The rear wheels of a small driving robot hang on a beam that rocks about a lengthwise pivot. This bar forms one face of the beam; two are needed a year.

- Datum: pivot axis, 50 mm above the floor; y across, z up.
- It joins two bearing blocks, 21 mm thick, centred at y ±122.5. Each has M4 threads, 10 deep, at z ±10.
- A shoulder screw with 11 mm of M6 thread comes in at the datum from outside; a lock nut 3 mm high goes behind the bar.
- A fixed beam passes about 1 mm off the outer face, so nothing may stand proud there.
- Stay 25 mm off the floor and below z +34. The beam swings ±1.5 degrees.
- Worst load: 250 N on one wheel, 160 mm from the pivot; this bar takes half.
- Weight is welcome: it holds the rear axle down. Oil mist.

Since weight helps here, the bar is 6 mm mild steel: 266 x 44 x 6 mm weighs 0.55 kg, where aluminium would give 0.19. It is laser cut; the pivot's M6 thread and the countersinks follow in a jig, and blackening protects it from the mist.

The ends stop at y ±133, flush with the blocks' outer faces. The height of 44 mm, centred on the pivot, leaves 28 mm to the floor. Four countersunk M4 holes keep the outer face flat for the beam that passes 1 mm away. Six millimetres plus the 3 mm nut use 9 of the screw's 11 mm of thread.

Strength doesn't decide the section. 125 N at 160 mm is 20 N m; across the pivot hole that gives about 10 MPa.

CAD program (FreeCAD, mm):

```python
"""Rocker bar, drawn lying flat: x is the brief's y, y is its z, and the pivot axis is at x = y = 0. The inner face is z = 0, the outer one z = 6."""

import FreeCAD as App
import Part
from FreeCAD import Vector

WHEEL_Y = 160
BLOCK_Z = -48
BLOCK_T = 21
BLOCK_MID = BLOCK_Z + BLOCK_T / 2
BLOCK_SIDE_SCREW = 10
BLOCK_Y = WHEEL_Y + BLOCK_MID
ROCKER_T = 6
ROCKER_H = 44
CLEAR = {2.5: 2.9, 3: 3.4, 4: 4.5, 5: 5.5, 6: 6.6, 8: 9}
SINK = 2.24  # a countersunk head's diameter over its thread's
DOWN = Vector(0, 0, -1)


def spots(points, z=0):
    return [Vector(x, y, z) for x, y in points]


def corners(dx, dy, x=0, y=0):
    return [(x + i * dx / 2, y + j * dy / 2) for i in (-1, 1) for j in (-1, 1)]


def holes(places, d, depth):
    """Round holes, each down from its place."""
    return [Part.makeCylinder(d / 2, depth, p, DOWN) for p in places]


ROCKER_SCREWS = corners(2 * BLOCK_Y, 2 * BLOCK_SIDE_SCREW)

length = 2 * BLOCK_Y + BLOCK_T
bar = Part.makeBox(length, ROCKER_H, ROCKER_T, Vector(-length / 2, -ROCKER_H / 2, 0))
bar = bar.makeFillet(4, [e for e in bar.Edges if e.BoundBox.ZLength > ROCKER_T / 2])

screws = spots(ROCKER_SCREWS, ROCKER_T)
sink_r = SINK * 4 / 2
cuts = holes(screws, CLEAR[4], ROCKER_T)
cuts += [Part.makeCone(sink_r, 0, sink_r, p, DOWN) for p in screws]
cuts += holes([Vector(0, 0, ROCKER_T)], 6, ROCKER_T)
for tool in cuts:
    bar = bar.cut(tool)

result = bar.removeSplitter()
Part.show(result)
```
